Guard for a jaw coupling between a motor and a gearbox. The coupling is 135 mm in diameter, turns at up to 1,550 rpm and has a plastic spider that can shed pieces. Datum: the back face of the gearbox's seal carrier, measured along the shaft towards the motor. The carrier is a ring, 190 mm outside and 16 mm wide. It has two radial M5 threads in its rim, 8 mm from the datum and 30 degrees below the horizontal on either side. The heads of the six M10 screws that hold it stand 10 mm out of its face towards the motor, and reach out to a circle of 181 mm. The motor's spigot face comes to 234 mm and must not touch the guard. The guard is slid in before the motor, through a 350 mm opening. Indoors, some oil mist. Six a year.

Since the guard goes on before the motor, it can be a closed tube with no split or hinge to work loose. I take aluminium tube, 200 mm outside and 184 mm inside, which leaves 24.5 mm round the coupling, clears the carrier's screw heads by 1.5 mm and passes the 350 mm opening easily. The first 16 mm is bored to 190.3 mm, so the guard centres itself on the seal carrier and stops against the step. Two 5.5 mm holes, 8 mm from the end, take the M5 screws. At 228 mm long it ends 6 mm short of the motor. That gap is too narrow for a finger and still allows for the motor's position. Facing, boring and chamfering are all lathe work, and the two holes are drilled afterwards. The motor must come off before the spider can be changed, but the coupling's jaws demand that anyway.

The model, in FreeCAD:

```python
"""Coupling guard, drawn along z from the seal carrier's back face towards the motor, with y up.

MOTOR_X and CARTRIDGE_X count from the gearbox's main axis, 401 mm behind that face.
"""

import math
import FreeCAD as App
import Part
from FreeCAD import Vector

MOTOR_X = 640
CARTRIDGE_X = 385
CARTRIDGE_FLANGE_D = 190
CARTRIDGE_FLANGE_T = 15
SHIM_T = 1
CARRIER_T = 16


def polar(r, degrees):
    return r * math.cos(math.radians(degrees)), r * math.sin(math.radians(degrees))


def contour(*corners):
    """The half section of a turned piece, from corners (diameter, z) or (diameter, z, chamfer), as points (radius, 0, z)."""
    points, result = [Vector(c[0] / 2, 0, c[1]) for c in corners], []
    for k, corner in enumerate(corners):
        here = points[k]
        if len(corner) > 2:
            for step in (-1, 1):
                towards = (points[(k + step) % len(points)] - here).normalize()
                result.append(here + towards * corner[2])
        else:
            result.append(here)
    return result


FLANGE_X = CARTRIDGE_X + SHIM_T
CARRIER_X = FLANGE_X + CARTRIDGE_FLANGE_T
GUARD_ANGLES = (210, 330)
GUARD_D, GUARD_BORE, GUARD_L = 200, 184, MOTOR_X - 11 - CARRIER_X
GUARD = contour((CARTRIDGE_FLANGE_D + 0.3, 0, 1), (GUARD_D, 0, 1), (GUARD_D, GUARD_L, 1), (GUARD_BORE, GUARD_L, 1), (GUARD_BORE, CARRIER_T), (CARTRIDGE_FLANGE_D + 0.3, CARRIER_T))
GUARD_HOLES = [Part.makeCylinder(5.5 / 2, 6, Vector(*polar(GUARD_D / 2, a), CARRIER_T / 2), Vector(*polar(-1, a), 0)) for a in GUARD_ANGLES]


def make_coupling_guard():
    section = Part.Face(Part.makePolygon(GUARD + GUARD[:1]))
    guard = section.revolve(Vector(0, 0, 0), Vector(0, 0, 1), 360)
    return guard.cut(GUARD_HOLES)


result = make_coupling_guard()
Part.show(result)
```
